A drone's compass sits inside the hollow runner of its right landing leg, which is open toward the middle of the aircraft. Close it, and hold the board in place.

Use the runner's open face as y = 0, with y positive into the runner; x is forward and z up from the ground. The seat runs from x = -30 to 24. Its lower edge is at z = 0, and its upper edge falls from z = 17.7 at the rear to 14.2 in front. The runner's walls are 2 mm thick at the seat; cross walls, 1.4 thick, stand 0.3 inside its two ends.

The board is 1 mm thick and its near face is at y = 2.6. It rests on two posts behind it, with 1.6 mm pilots at x = -22.5 and 16.5, z = 7.2. Its lead, four cores of 0.8 mm side by side, plugs into the near face. It comes in at x = 4 through a groove in the runner's upper wall, 4 mm wide and about 0.8 mm deep, which is open toward the cover. Nothing magnetic may come near. Grass, dust and the odd stone hit this face. 40,000 a year are needed.

One pair of screws should hold both board and cover. So the cover has two towers, 6.4 mm across, that reach 2.6 mm in and press the board on its posts. Each has a 4.4 mm well with a 1 mm floor, so the head is sunk. A 6 mm screw passes floor and board and still bites 4 mm. The screws must be non-magnetic.

The cover is a shallow lid, 1.2 mm thick and 1.8 mm high. Its outline keeps 0.3 mm inside the seat, so it never stands over the runner's edge or touches the ground first. The rim rests on the runner's walls and cross walls, and the corners are rounded to 1.7 mm.

Glass-filled nylon takes knocks from stones and has no effect on the compass. It is injection moulded and parted at the rim, with drafted walls and wells.

The model, in FreeCAD:

```python
"""Compass cover. Its rim lies on z = 0, and its towers reach up to the board.

x is forward, y is up from the ground (the brief's z), and z runs into the runner (the brief's y).
"""

import math
import FreeCAD as App
import Part
from FreeCAD import Vector

CLEAR = 2.3
WELL = 4.4
TOWER = 6.4
COMPASS, COMPASS_AT, COMPASS_HOLES = (46, 8.5, 1), (-3, 83, 7.2), [(-19.5, 0), (19.5, 0)]
RUNNER_INNER = 79.4
COVER_FROM, COVER_TO, COVER_T, COVER_HIGH, COVER_FLOOR, COVER_INSET = -30, 24, 1.2, 1.8, 1, 0.3  # shuts the compass into the right runner
RUNNER_TOP = [(58, 9.2), (26, 14), (0, 16.4), (-35, 17.8), (-69.5, 14.5)]


def post(d, z0, z1, draft):
    """A round post, d across at z0, that grows by the draft toward z1."""
    way = math.copysign(1, z1 - z0)
    high = abs(z1 - z0)
    return Part.makeCone(d / 2, d / 2 + high * math.tan(math.radians(draft)), high, Vector(0, 0, z0), Vector(0, 0, way))


def rod(d, z0, z1):
    return Part.makeCylinder(d / 2, abs(z1 - z0), Vector(0, 0, min(z0, z1)))


def corner(centre, r, a, b):
    """Start, middle and end of a round corner that turns from direction a to direction b."""
    return centre + a * r, centre + (a + b).normalize() * r, centre + b * r


def cover_outline(inset, z):
    """It follows the runner's ridge and sole. y is the height over the floor."""
    spline = Part.BSplineCurve()
    spline.interpolate([Vector(x, y, 0) for x, y in RUNNER_TOP])
    ridge = spline.toShape().discretize(401)
    x0, x1 = COVER_FROM + inset, COVER_TO - inset
    top = [Vector(x, min(ridge, key=lambda p: abs(p.x - x)).y - inset, z) for x in (x0, (x0 + x1) / 2, x1)]
    r = max(2 - inset, 0.4)

    # The upper corners touch the ridge's arc from inside
    arc = Part.Circle(*top)
    mid, radius = arc.Center, arc.Radius

    def under_ridge(x):
        return Vector(x, mid.y + math.sqrt((radius - r) ** 2 - (x - mid.x) ** 2), z)

    left, right = under_ridge(x0 + r), under_ridge(x1 - r)
    west, east, south = Vector(-1, 0, 0), Vector(1, 0, 0), Vector(0, -1, 0)
    corners = [
        corner(right, r, (right - mid).normalize(), east),
        corner(Vector(x1 - r, inset + r, z), r, east, south),
        corner(Vector(x0 + r, inset + r, z), r, south, west),
        corner(left, r, west, (left - mid).normalize()),
    ]
    edges = [Part.Arc(corners[3][2], top[1], corners[0][0]).toShape()]
    for i, points in enumerate(corners):
        edges.append(Part.Arc(*points).toShape())
        if i < 3:
            edges.append(Part.LineSegment(points[2], corners[i + 1][0]).toShape())
    return Part.Wire(edges)


def cover_towers():
    return [Vector(COMPASS_AT[0] + u, COMPASS_AT[2] + v, 0) for u, v in COMPASS_HOLES]


board = COMPASS_AT[1] - COMPASS[2] - RUNNER_INNER
cover = Part.makeLoft([cover_outline(COVER_INSET, 0), cover_outline(COVER_INSET + 0.2, -COVER_HIGH)], True, True)
cover = cover.cut(Part.makeLoft([cover_outline(COVER_INSET + COVER_T, 0), cover_outline(COVER_INSET + COVER_T + 0.15, COVER_T - COVER_HIGH)], True, True))
cover = cover.multiFuse([post(TOWER, board, -COVER_HIGH, 1).translated(spot) for spot in cover_towers()]).removeSplitter()
for spot in cover_towers():
    cover = cover.cut(post(WELL, board - COVER_FLOOR, -COVER_HIGH, 1).translated(spot))
    cover = cover.cut(rod(CLEAR, 0, board).translated(spot))

result = cover.removeSplitter()
Part.show(result)
```
